This body is the electromagnet of a spring-applied motor brake: it holds coil and springs and pulls in an armature, which stands 0.15 mm off its front face, against 590 N. The coil is a bought ring, 45.3 to 61.7 mm across and 18 mm long, giving 415 ampere-turns when hot; its leads leave rearward 28.8 mm from the axis at 145°. Angles run anticlockwise from the right, seen from the rear. Six 7 mm springs, 16 mm long as fitted, press on the armature on a 72 mm circle, from 18° in steps of 60°. Three M4 screws come from the front on the same circle at 40°, 160° and 280°, and three from the rear on a 70 mm circle at 90°, 210° and 330°. Behind it is a 40 mm bearing bore to centre in. The bearing begins 3.5 mm behind the body's back face, and a wave washer, 33 to 39 mm across and 2 mm high as fitted, presses on it and rests on the body. A 21 mm shaft passes through, the housing bore is 90 mm, and wire ducts 18 and 7 mm wide pass at 113° and 62°, no nearer the axis than 32.8 mm. We build 12,000 a year.

The body carries the magnetic flux, so it is soft S235, turned from a hollow slug, then milled, tapped and zinc-plated. It is 88 mm across and 24 mm long with a 25 mm bore, 2 mm clear of the shaft.

The coil groove, 45 to 62 mm and 18.5 mm deep, leaves an inner pole of 1100 mm² and a floor of 5.5 mm. The pull is estimated at 930 N across a gap of 0.19 mm, still to be tested.

Spring pockets are 7.5 mm wide and 15.85 mm deep: the springs' 16 mm less the air gap. Between pocket and coil groove 1.25 mm of steel remains. Notches of 19.5 and 9.5 mm, cut in to 32 mm from the axis, let the ducts by. A 4 mm hole takes the coil's leads out, and a pilot 1.5 mm high enters the bearing bore with 0.04 mm of play and carries the wave washer.

The part in FreeCAD (millimetres):

```python
"""Brake body."""

import math
import FreeCAD as App
import Part
from FreeCAD import Vector

SPIGOT_PLAY = 0.04
PITCH = {3: 0.5, 4: 0.7, 6: 1.0}
REAR_BEARING = (17, 24.4, 24.9, 40, 12)  # 6203
POWER_WAY, FEEDBACK_WAY, BRAKE_WAY, BRAKE_LEAD_R = 113, 62, 145, 28.8
ROUND_TAIL = (4, 4)  # length, width; ROUND_TAIL is also the hole for the coil's leads
BRAKE_D, BRAKE_BORE, BRAKE_PCD, BRAKE_SCREW_PCD = 88, 25, 72, 70
AIR_GAP, BRAKE_BODY_L, BRAKE_PILOT_H = 0.15, 24, 1.5
BRAKE_NOTCHES, BRAKE_NOTCH_R, BRAKE_NOTCH_CORNER = [(POWER_WAY, 19.5), (FEEDBACK_WAY, 9.5)], 32, 4.5  # angle, width: the ducts pass here
COIL_ID, COIL_OD, COIL_DEEP = 45, 62, 18.5
SPRINGS = 6
SPRING_L = 16
SPRING_POCKET = 7.5
SPRING_ANGLE, SPACER_ANGLES, BRAKE_SCREW_ANGLES = 18, (40, 160, 280), (90, 210, 330)
BRAKE_TAP, BRAKE_DRILL = 10, 13


def polar(radius, angle):
    return radius * math.cos(math.radians(angle)), radius * math.sin(math.radians(angle))


BRAKE_SCREWS = [polar(BRAKE_SCREW_PCD / 2, a) for a in BRAKE_SCREW_ANGLES]
SPACERS = [polar(BRAKE_PCD / 2, a) for a in SPACER_ANGLES]
SPRING_SEATS = [polar(BRAKE_PCD / 2, SPRING_ANGLE + k * 360 / SPRINGS) for k in range(SPRINGS)]


def turned(*points):
    """A body of revolution about Z from its half section (r, z)."""
    outline = [Vector(r, 0, z) for r, z in points]
    section = Part.Face(Part.makePolygon(outline + outline[:1]))
    return section.revolve(Vector(0, 0, 0), Vector(0, 0, 1), 360)


def ring(bore, outside, start, end):
    a, b = bore / 2, outside / 2
    return turned((a, start), (b, start), (b, end), (a, end))


def discs(places, diameter, height):
    return [Part.makeCylinder(diameter / 2, height, Vector(x, y, 0)) for x, y in places]


def blind_hole(diameter, depth, drill, drilled):
    """A tapped or reamed hole from z = 0 toward +z, with the drill's point."""
    return turned((0, 0), (diameter / 2, 0), (diameter / 2, depth), (drill / 2, depth), (drill / 2, drilled), (0, drilled + 0.3 * drill))


def tapped(size, depth, drilled):
    return blind_hole(size, depth, size - PITCH[size], drilled)


def facing(places, z, way=1):
    """Places at height z whose own z points rearward (1) or forward (-1)."""
    turn = App.Rotation(Vector(0, 1, 0), 0 if way > 0 else 180)
    return [App.Placement(Vector(x, y, z), turn) for x, y in places]


def brake_body_profile():
    """The outside of the magnet body as (r, z), from the pole face to the pilot that enters the bearing seat."""
    r, pilot, top = BRAKE_D / 2, (REAR_BEARING[3] - SPIGOT_PLAY) / 2, BRAKE_BODY_L + BRAKE_PILOT_H
    return [(r - 0.3, 0), (r, 0.3), (r, BRAKE_BODY_L - 1.5), (r - 1.5, BRAKE_BODY_L), (pilot, BRAKE_BODY_L), (pilot, top - 0.3), (pilot - 0.3, top)]


def brake_notches():
    notches = []
    for angle, width in BRAKE_NOTCHES:
        notch = Part.makeBox(20, width, BRAKE_BODY_L, Vector(BRAKE_NOTCH_R, -width / 2, 0))
        upright = [e for e in notch.Edges if e.BoundBox.ZLength > BRAKE_BODY_L / 2]
        notch = notch.makeFillet(BRAKE_NOTCH_CORNER, upright)
        notches.append(notch.rotated(Vector(0, 0, 0), Vector(0, 0, 1), angle))
    return notches


body = turned((BRAKE_BORE / 2, 0), *brake_body_profile(), (BRAKE_BORE / 2, BRAKE_BODY_L + BRAKE_PILOT_H))
body = body.rotated(Vector(0, 0, 0), Vector(0, 0, 1), POWER_WAY)  # the seam of the outside falls in a notch
body = body.cut(ring(COIL_ID, COIL_OD, 0, COIL_DEEP))
body = body.cut(discs(SPRING_SEATS, SPRING_POCKET, SPRING_L - AIR_GAP))
body = body.cut(discs([polar(BRAKE_LEAD_R, BRAKE_WAY)], ROUND_TAIL[1], BRAKE_BODY_L))
body = body.cut(brake_notches())

hole = tapped(4, BRAKE_TAP, BRAKE_DRILL)
places = facing(SPACERS, 0) + facing(BRAKE_SCREWS, BRAKE_BODY_L, -1)
body = body.cut([hole.transformed(place.toMatrix()) for place in places])

result = body.removeSplitter()
Part.show(result)
```
